- Keeps a small bevel gear's thrust off a needle bearing where two shafts run one inside the other, in a robot's wrist.
- Inner shaft: Ø17. A shim of Ø24 behind the gear ends at z = 0, and the ring turns with it.
- Outer shaft: a hardened, flat end face at z = 6.8, from Ø24 to Ø44, with gear teeth outside that.
- The shafts turn against each other at up to 3,300 rpm.
- Thrust 120 N steady, 300 N at peaks.
- Grease all round; free room Ø44.
- One in each of 1,000 robots a year.

Two hardened steel faces would seize if they rubbed on each other, so the piece between them is phosphor bronze, turned from bar.

The gap fixes its thickness at 6.8 mm. The bore is 17.2, loose on the shaft, since the ring has nothing to centre. By pressure alone an outside of 29 would do: less the broken edge, that leaves a rubbing face from Ø24 to Ø28.4, or 181 mm². The peak thrust gives 300 / 181 = 1.7 MPa, low for bronze. But at full speed that face slides at about 4.5 m/s, and heat and wear go by pressure times speed: the steady thrust alone gives 120 / 181 × 4.5 = 3.0 MPa·m/s, where greased bronze bears about 1.7. So I make the outside 36, which the free room allows, and cut four radial grease grooves, 2 wide and 0.5 deep, into the rubbing face. That leaves 486 mm² sliding at 5.1 m/s on average, or 120 / 486 × 5.1 = 1.3 MPa·m/s. The rim then rubs at 6.1 m/s, so its wear is still to be tested.

All this holds only if the ring turns with the inner shaft. Friction has the longer arm on the outer shaft's face, so a loose ring would stay with that and slide on the shim instead, from Ø17.8 to Ø24: 120 / 204 × 3.6 = 2.1 MPa·m/s, again too much. So the gear drives it by a steel pin, Ø3 and 8 long, 15.5 from the axis and so clear of the shim. It is pressed 3.5 deep into the ring, crosses the 1.5 mm to the gear's back and stands 3 deep in a loose hole there. I ask the gear's designer for that hole, Ø3.5 and 4 deep, 15.5 from the axis and drilled before the gear is hardened; without it the gear won't seat over the pin.

All turned edges are broken by 0.3 mm; the grooves and the pin's hole are deburred.

The part in FreeCAD (millimetres):

```python
"""Thrust ring."""

import FreeCAD as App
import Part
from FreeCAD import Vector

X, Y, Z = Vector(1, 0, 0), Vector(0, 1, 0), Vector(0, 0, 1)
SMALL_EDGE = 0.3


def turned(profile, centre=(0, 0)):
    """Revolves a profile of (radius, place along the axis)."""
    origin = Vector(centre[0], centre[1], 0)
    points = [origin + X * r + Z * z for r, z in profile]
    return Part.Face(Part.makePolygon(points + points[:1])).revolve(origin, Z, 360)


def sleeve(bore, d, start, end, edge):
    """The profile of a plain ring with broken edges."""
    r0, r1 = bore / 2, d / 2
    inside = [(r0 + edge, end), (r0, end - edge), (r0, start + edge), (r0 + edge, start)]
    return [(r1 - edge, start), (r1, start + edge), (r1, end - edge), (r1 - edge, end), *inside]


THRUST_RING_PROFILE = sleeve(17.2, 36, 0, 6.8, SMALL_EDGE)

# The seam of the turned faces lies along a grease groove
ring = turned(THRUST_RING_PROFILE).rotated(Vector(0, 0, 0), Z, 45)

# grease grooves
groove = Part.makeBox(40, 2, 1.5, Vector(-20, -1, 6.8 - 0.5))
grooves = [groove.rotated(Vector(0, 0, 0), Z, way) for way in (45, -45)]  # each runs right across the ring, and so makes two

# drive pin: reamed 3 x 3.5 deep, after a 2.8 drill
d, depth = 3 - 0.2, 3.5 + 0.5
drive_pin = turned(
    [(0, -1), (3 / 2, -1), (3 / 2, 3.5), (d / 2, 3.5), (d / 2, depth), (0, depth + 0.3 * d)],
    centre=(15.5, 0),
)  # the pin stands in a hole in the gear's back

part = ring
for room in [*grooves, drive_pin]:
    part = part.cut(room)

result = part
Part.show(result)
```
